- Axle of a mower's small front wheel, held in a plastic fork.
- Datum: the wheel's middle plane.
- Fork: legs from 21.5 to 24.9 mm on each side of the datum, with 8.2 mm holes in line.
- Wheel: two 688 bearings (bore 8 mm, 5 mm wide), their outer faces 19 mm from the datum. The inner rings must not turn on this part.
- It goes in from one side, and must come out again to change the wheel.
- Load: 260 N upward on the wheel over a kerb.
- Wet grass, soil and fertiliser.
- Yearly need: 16,000.

A plain headed pin does this, and at this number it is cold-headed from 304 stainless wire, which resists wet soil. The head, 12 × 2.5 mm, stops on one leg. At the other end a rolled groove 7 mm across takes an E-clip, so the pin comes out without damage.

Head and clip stand 50.2 mm apart over a fork of 49.7, so the legs aren't pinched. The shank is ground to 8.006 mm. That is a light press in the bearings, which keeps the inner rings still, yet it passes freely through the fork's holes.

Strength isn't the limit. Each bearing puts 130 N about 6.7 mm from the middle of a leg, or 870 N mm. On an 8 mm section of 50 mm³ that is 17 MPa. The bearings set the diameter. The tip runs 3 mm past the groove, to back the clip, and is chamfered to find the bores.

The model, in build123d:

```python
"""Caster pin, along Z. Its head lies under z = 0; the wheel's middle plane is at z = 25."""

from build123d import *

def section(points):
    """A profile of (radius, z) corners, to be revolved about Z."""
    return Face(Wire.make_polygon([(r, 0, z) for r, z in points]))


PIN_D, PIN_HEAD, PIN_CLIP, PIN_HALF = 8.006, (12, 2.5), (7, 14, 0.9), 25  # the pin is ground to the middle of k6
PIN_LENGTH = 2 * PIN_HALF + 0.2
d = PIN_D
head = PIN_HEAD
length = PIN_LENGTH
clip = PIN_CLIP

(head_d, head_h), (groove, _, thick) = head, clip
with BuildPart() as pin:
    revolve(section([(0, -head_h), (head_d / 2, -head_h), (head_d / 2, 0), (d / 2, 0), (d / 2, length), (groove / 2, length), (groove / 2, length + thick + 0.05), (d / 2, length + thick + 0.05), (d / 2, length + 3.3), (d / 2 - 0.6, length + 4), (0, length + 4)]), Axis.Z)

result = pin.part
```
